The lower front half of an indoor robot's body needs a light cover, 20 a year, that carries only its own weight and the push of a hand. Heights are from the floor, and other places from the body's centre: it continues an upper shell that is an oval of 658 × 544 mm at 270 mm, and ends over a rim of 706 × 578 mm whose top is at 37 mm. A 4.5 mm trim strip is centred on the waist line at 276 mm, which dips to 241 mm across the middle 142 mm; a rear half meets it at the centre plane. A scanner 252 mm forward must see 70° to either side at 41.5 mm, side vents 138 mm wide reach up to 70 mm at the flanks, and a flank panel starts at 205 mm, its front edge about 53 to 63 mm forward of centre. A bracket for bonding lies inside, 107 to 139 mm up.

At 20 a year a large, lightly loaded cover suits forming: one 3 mm ABS sheet, heated and draped over one mould, then trimming. The sheet is held only at its two ends, so that it wraps round the oval and stays close to 3 mm; clamped all round and drawn 290 mm deep, it would stretch to about three times its area and thin to about 1 mm. The half oval is open to the rear and narrows from 710 mm wide at 90 mm height towards the waist, so it meets the upper shell without a step.

All openings are trimmed at the edges, which leaves no closed window to cut. The foot stands 0.5 mm over the rim. The top edge runs 2.25 mm below the waist line, half the trim's width, and follows its dip. The scanner slot is open at the foot, reaches 46 mm and is 212 mm wide at beam height. From the scanner that gives about 77° to either side.

Notches for the vents and the flank panels leave narrow gaps, so neither has to be forced in. There are no screw holes: the bonded bracket takes the fastening, and the outside stays plain.

The part in FreeCAD (millimetres):

```python
"""Front skirt."""

import math
import FreeCAD as App
import Part
from FreeCAD import Vector

SHOULDER_X, SHOULDER_Y, SHOULDER_Z, SHOULDER_YAW = 357, -88, 583, 20
SEAM = 0.5
BELL = [(0, 352, 288), (90, 355, 290), (180, 345, 283), (270, 329, 272), (360, 308, 259), (450, 281, 245), (540, 250, 230), (630, 219, 216),
        (675, 205, 205), (720, 191, 191)]
SHELL_WALL = 3
SKIRT_FOOT = 37
WAIST = 276
DIP = 241
DIP_TOP = 103
DIP_FOOT = 71
DIP_ROUND = 14
TRIM_W = 4.5
SLOT_HALF = 102
SLOT_TOP = 46
SLOT_SLANT = 8
RIM_A = 353
RIM_B = 289
FLANK = [(-52, -37), (27, -378), (104, -378), (69, -37)]
FLANK_ROUND = 12
VENT_HALF, VENT_TOP = 70, 70
FAR = 500


def toward(angle, length=1):
    """The point at that angle and distance from the origin."""
    return length * math.cos(math.radians(angle)), length * math.sin(math.radians(angle))


def slab(x0, x1, y0, y1, z0, z1):
    return Part.makeBox(x1 - x0, y1 - y0, z1 - z0, Vector(x0, y0, z0))


def rounded_polygon(points, radii):
    """A face in XY with a radius for each corner, 0 for a sharp one."""
    points = [Vector(x, y, 0) for x, y in points]
    count = len(points)
    corners = []
    for i, radius in enumerate(radii):
        p = points[i]
        if not radius:
            corners.append((p, None, p))
            continue
        u = (points[i - 1] - p).normalize()
        v = (points[(i + 1) % count] - p).normalize()
        half_angle = u.getAngle(v) / 2
        reach = radius / math.tan(half_angle)
        middle = p + (u + v).normalize() * (radius / math.sin(half_angle) - radius)
        corners.append((p + u * reach, middle, p + v * reach))
    edges = []
    for i, (start, middle, end) in enumerate(corners):
        if middle is not None:
            edges.append(Part.Arc(start, middle, end).toShape())
        edges.append(Part.LineSegment(end, corners[(i + 1) % count][0]).toShape())
    return Part.Face(Part.Wire(edges))


def bell(inset=0):
    wires = [Part.Wire([Part.Ellipse(Vector(0, 0, z), a - inset, b - inset).toShape()]) for z, a, b in BELL]
    return Part.makeLoft(wires, True, False, False, 8)


def shoulder_plane():
    """At the shoulder of the left arm: z points outward along the shoulder's axis, 20 degrees forward, and y upward."""
    turn = App.Rotation(Vector(0, 0, 1), 90 - SHOULDER_YAW) * App.Rotation(Vector(1, 0, 0), 90)
    return App.Placement(Vector(SHOULDER_X, SHOULDER_Y, SHOULDER_Z), turn)


def front_prism(sketch, start=100):
    """What a sketch in (x, z) covers in front of the body."""
    plane = App.Placement(Vector(0, -start, 0), App.Rotation(Vector(1, 0, 0), 90))
    return sketch.transformed(plane.toMatrix()).extrude(Vector(0, -FAR, 0))


def flank_prism(sketch):
    """What a sketch round the shoulder's axis covers on the left flank."""
    plane = shoulder_plane()
    axis = plane.Rotation.multVec(Vector(0, 0, 1))
    plane.Base = plane.Base - axis * 200
    return sketch.transformed(plane.toMatrix()).extrude(axis * 240)


def both_flanks(sketch):
    left = flank_prism(sketch)
    return [left, left.mirror(Vector(0, 0, 0), Vector(1, 0, 0))]


def below_waist(rise):
    points = [(-FAR, -50), (FAR, -50), (FAR, WAIST), (DIP_TOP, WAIST), (DIP_FOOT, DIP), (-DIP_FOOT, DIP), (-DIP_TOP, WAIST), (-FAR, WAIST)]
    radii = [DIP_ROUND if abs(x) < FAR - 1 else 0 for x, y in points]
    return rounded_polygon(points, radii).makeOffset2D(rise)


def flank_outline(grow):
    return rounded_polygon(FLANK, [0, FLANK_ROUND, FLANK_ROUND, 0]).makeOffset2D(grow)


def vent_outline(grow=0):
    """The vent's notch, as seen along the shoulder's axis."""
    (out, forward), edge = toward(SHOULDER_YAW), RIM_A * math.sqrt(1 - (VENT_HALF / RIM_B) ** 2)
    x = forward * (edge - SHOULDER_X) - out * SHOULDER_Y
    top = VENT_TOP - SHOULDER_Z + grow
    bottom = top - (VENT_TOP + 20)
    half_width = out * VENT_HALF + grow
    points = [(x - half_width, bottom), (x + half_width, bottom), (x + half_width, top), (x - half_width, top)]
    return rounded_polygon(points, [11 + grow] * 4)


def slot_outline():
    slant = SLOT_SLANT * 2
    points = [(-SLOT_HALF - slant, 2 * SKIRT_FOOT - SLOT_TOP), (SLOT_HALF + slant, 2 * SKIRT_FOOT - SLOT_TOP), (SLOT_HALF, SLOT_TOP), (-SLOT_HALF, SLOT_TOP)]
    return rounded_polygon(points, [0, 0, 11, 11])


def above_waist(rise):
    return slab(-FAR + 10, FAR - 10, -FAR + 10, 1, DIP - 20, FAR).cut(front_prism(below_waist(rise), -2))


z0 = SKIRT_FOOT + SEAM
z1 = WAIST + 10
cuts = [above_waist(-TRIM_W / 2), *both_flanks(flank_outline(SEAM)), *both_flanks(vent_outline(SEAM)), front_prism(slot_outline())]

half = slab(-FAR, FAR, -FAR, -SEAM / 2, z0, z1)
outside, inside = bell(), bell(SHELL_WALL)
part = outside.common(half).cut(inside)
for cut in cuts:
    part = part.cut(cut)

result = part.removeSplitter()
Part.show(result)
```
